- Seals the seam round the battery lid in the underside of a controller that stands just above a boat's wet deck.
- Datum: the middle of the lid's outer face, which is flush with the case.
- Lid: 54 x 88.8 mm.
- The flat underside of the case round it: 68 x 108 mm, with a chamfer beyond.
- The deck is 3.3 mm below.
- The lid is opened by hand for each change of cells. The seal must come away with it and go back on.
- Spray and drips of fresh water, no immersion.
- One needed, for one boat.

A gasket would need a groove in a borrowed case. A flat sheet stuck over the lid needs nothing from it, and 0.3 mm of film leaves 3 mm above the deck for water to run away.

I make it 66 x 104 mm. That laps over the seam by 6 mm at the sides and 7.6 mm at the ends, and still ends 1 to 2 mm inside the chamfer, so the whole edge lies on a flat face. The corners have a 3 mm radius, because a sharp corner lifts first.

The film is fixed to the lid and comes off with it. PET stays flat and stands repeated peeling. It is laser-cut, with no folds. The lap only sheds spray and would not keep out standing water.

CAD program (CadQuery, mm):

```python
"""Lid film, drawn upside down: z = 0 lies on the lid's outer face, and +z points down to the deck."""

import cadquery as cq

PAD_R = 3
FILM_T = 0.3
LID_FILM = (66, 104)                          # it is stuck to the lid, laps over its seam all round, and comes off with it


def slab(width, length, thickness, radius):
    return (
        cq.Workplane("XY")
        .rect(width, length)
        .extrude(thickness)
        .edges("|Z")
        .fillet(radius)
    )


result = slab(*LID_FILM, FILM_T, PAD_R)
```
